Subject: the front of the forearm. Its two side plates are open at the front, and need a plate across them that also stiffens the box against up to 5 N m of twist from the wrist. Datum: the forearm's middle, and distances down from the elbow axis.

The side plates' outer faces are 45 mm out. Behind their front edges run rails with M4 threads 36 mm out, at 102, 162 and 288 mm. A printed shell starts at 91.7 mm and has a pocket 52.8 mm wide, up to 72.6 mm, with two screw pilots 16 mm out at 82 mm. A camera housing begins at 320.5 mm.

A motor lead must pass outward and back in, within 12 mm of the middle, between 103 and 170 mm. Two covers go on the front with M3 screws: 19 mm out at 111 and 164 mm; 17 mm out at 214, 258 and 305 mm. 50 a year.

A flat sheet across both sides turns an open channel into a closed box, which is what resists twist; at 5 N m the stress is negligible. The thickness comes from the covers instead: their M3 screws thread straight into the plate, and 3 mm gives six turns of thread. It is laser-cut from 5052-H32, then tapped in a jig.

The plate is 90 mm wide and so covers the side plates' edges. It runs from 92 to 320 mm down, just clear of the shell and the camera housing. A 52 mm tab reaches up into the shell's pocket, to 73 mm, and two 4.5 mm holes there tie the shell to the forearm. The two inner corners at the tab's root are cut to a 0.5 mm radius, which clears the square corners beside the shell's pocket by 0.28 mm; the 1.5 mm of the outline's other corners would run 0.13 mm into them. Six more 4.5 mm holes take the rail screws.

The lead gets a window 24 mm wide and 67 mm long. Its corners are rounded to 5 mm.

The part in build123d (millimetres):

```python
"""Face plate."""

from build123d import *

SIDES = (1, -1)  # left, right
CUT = Mode.SUBTRACT
CLEAR = {2.9: 3.4, 3: 3.4, 4: 4.5, 4.2: 4.5, 5: 5.5, 6: 6.6, 6.3: 6.6, 8: 9, 10: 11}
SHEET = 3
FORE_IN = 42
FORE_OUT = FORE_IN + SHEET
FORE_RAIL = 12
FORE_RAIL_X = FORE_IN - FORE_RAIL / 2
RAIL_FACE_SCREWS = (-102, -162, -288)
FACE_Z, FACE_TAB_W, FACE_TAB_Z = (-320, -92), 52, -73
SHELL_TAB_SCREWS = [(s * 16, -82) for s in SIDES]
BULGE_Z, BULGE_SCREWS = (-178, -95), [(s * 19, z) for s in SIDES for z in (-111, -164)]
COVER_SCREWS = [(s * 17, z) for s in SIDES for z in (-214, -258, -305)]


def circles(points, d, mode=CUT):
    with Locations(*points):
        Circle(d / 2, mode=mode)


def window(us, vs, r=0, mode=CUT):
    with Locations((sum(us) / 2, sum(vs) / 2)):
        width, height = abs(us[1] - us[0]), abs(vs[1] - vs[0])
        RectangleRounded(width, height, r, mode=mode) if r else Rectangle(width, height, mode=mode)


def outline(points, r=0, mode=Mode.ADD):
    """A closed polygon with rounded corners."""
    with BuildSketch(mode=Mode.PRIVATE) as shape:
        with BuildLine():
            FilletPolyline(*points, radius=r, close=True) if r else Polyline(*points, close=True)
        make_face()
    add(shape.sketch, mode=mode)


(low, high), tab = FACE_Z, FACE_TAB_W / 2
with BuildPart() as plate:
    with BuildSketch(Plane.XZ):
        outline([(-FORE_OUT, low), (FORE_OUT, low), (FORE_OUT, high), (tab, high), (tab, FACE_TAB_Z), (-tab, FACE_TAB_Z), (-tab, high), (-FORE_OUT, high)], 1.5)
        for s in SIDES:
            window((s * tab, s * (tab + 3)), (high, high + 3), 0.5)  # tighter corners at the tab's root, clear of the shell
        window((-12, 12), (BULGE_Z[0] + 8, BULGE_Z[1] - 8), 5)  # the motor's lead passes out and back in here
        circles([(s * FORE_RAIL_X, z) for s in SIDES for z in RAIL_FACE_SCREWS] + SHELL_TAB_SCREWS, CLEAR[4])
        circles(BULGE_SCREWS + COVER_SCREWS, 3)
    extrude(amount=SHEET)

result = plate.part
```
